- Lower half of a quadcopter's exchangeable battery case.
- Datum: craft axis, heights from the well's floor.
- Well: 12.8 deep, 38.5 wide at its top and 38.05 at its floor. Front wall y −16.5 (top) to −16.3, rear wall 16.1 to 14.5; floor edges rounded 0.6.
- Lid: recess 38.1 x 30.6, corners 3.5, centred on y −1, its floor 13.3 up; the tub's rim is welded to it ultrasonically.
- Cell: 31 x 27.8 x 12.1, 21 g, centred on (−2.2, −1).
- Protection board: upright, x 14.1 to 14.9, 26 long, 11.6 high, centred on y −1; must not tip outward.
- Contact block: 2.6 x 8.4, centred on (16.2, 6.5); spring pins reach it from below.
- 1 m drops; UN 38.3 transport tests.
- 200,000 a year, spares not counted. Sizes in mm.

The cell fills nearly the whole width of the well, so the walls must be thin: 0.9 mm, moulded in PC-ABS. I take a V0 grade because the case surrounds a lithium cell.

At its rim the tub is 38 x 30.5 mm with 3.5 mm corners, to fit the lid's recess. It is 13.1 mm deep and tapers 1° a side like the well, so it keeps about 0.25 mm of play at the sides all the way down. Inside, the floor is still 28.3 mm wide for the 27.8 mm cell. The outer floor edge is rounded by 1.1 mm, which clears the well's 0.6 mm radius.

A window of 2.8 x 8.6 mm in the floor lets the pins reach the contact block. Two ribs, 10.6 mm high, stand just outside the protection board at its ends and keep it from tipping toward the wall.

A ridge 0.4 mm high with a 60° tip runs all round, along the middle of the rim, and starts the ultrasonic weld. A flat rim would melt late and unevenly over its whole 0.9 mm width, and such a weld could open in a drop. The ridge is 0.5 mm wide at its foot and 0.04 mm at its blunt tip; melted, it makes a film about 0.12 mm thick over the rim. Even if none of that is squeezed out, the tub hangs only 0.12 mm lower and still clears the well's floor by 0.08 mm.

The model, in CadQuery:

```python
"""Battery tub, the right way up; z = 0 lies 17.2 below the well's floor."""

import cadquery as cq

DRAFT = 1.0
RIB_DRAFT = 0.6
THIN = 1.0
PACK_L, PACK_W, PACK_R, PACK_Y = 38.0, 30.5, 3.5, -1.0
PACK_Z, PACK_SEAT_Z, TUB_WALL = 17.4, 30.5, 0.9
RIDGE_W, RIDGE_H, RIDGE_TIP = 0.5, 0.4, 60  # starts the ultrasonic weld to the lid
GUARD_X, GUARD_L, GUARD_H, GUARD_T = 14.1, 26.0, 11.6, 0.8
CONTACT_W = 2.6
CONTACT_L = 8.4
CONTACT_AT = (GUARD_X + GUARD_T + CONTACT_W / 2, 6.5)


def level(z0, z1, at=(0, 0)):
    """A workplane at z0 that looks toward z1."""
    return cq.Workplane(cq.Plane((*at, z0), (1, 0, 0), (0, 0, 1 if z1 > z0 else -1)))


def pad(w, l, z0, z1, at=(0, 0), r=0.0, draft=DRAFT):
    """A block, w by l at z0, that narrows toward z1."""
    outline = cq.Sketch().rect(w, l)
    if r:
        outline = outline.vertices().fillet(r).reset()
    return level(z0, z1, at).placeSketch(outline).extrude(abs(z1 - z0), taper=draft)


def tub_skin():
    skin = pad(PACK_L, PACK_W, PACK_SEAT_Z, PACK_Z, (0, PACK_Y), PACK_R)
    return skin.faces("<Z").edges().fillet(TUB_WALL + 0.2)


def tub_room():
    """The tub's inside, with guide ribs for the protection board."""
    floor = PACK_Z + TUB_WALL
    room = (
        pad(PACK_L - 2 * TUB_WALL + 0.04, PACK_W - 2 * TUB_WALL + 0.04, PACK_SEAT_Z + 1, floor, (0, PACK_Y), PACK_R - TUB_WALL)
        .faces("<Z")
        .edges()
        .fillet(0.25)
    )
    for side in (1, -1):
        room = room.cut(pad(THIN, 2.6, floor - 0.5, floor + GUARD_H - 1, (GUARD_X + GUARD_T + 0.55, PACK_Y + side * (GUARD_L / 2 + 0.3)), draft=RIB_DRAFT))
    return room


def tub_window():
    return pad(CONTACT_W + 0.2, CONTACT_L + 0.2, PACK_Z - 0.5, PACK_Z + TUB_WALL + 0.3, CONTACT_AT, 0.2)


def weld_ridge():
    """The ridge along the middle of the rim; its tip is left 0.04 wide, so that the two flanks don't meet."""
    l, w, r = PACK_L - TUB_WALL, PACK_W - TUB_WALL, PACK_R - TUB_WALL / 2
    top = PACK_SEAT_Z + RIDGE_H
    ridge = pad(l + RIDGE_W, w + RIDGE_W, PACK_SEAT_Z, top, (0, PACK_Y), r + RIDGE_W / 2, RIDGE_TIP / 2)
    return ridge.cut(pad(l, w, top + 0.03, PACK_SEAT_Z - 0.5, (0, PACK_Y), r, RIDGE_TIP / 2))


result = tub_skin().cut(tub_room()).cut(tub_window()).union(weld_ridge())
```
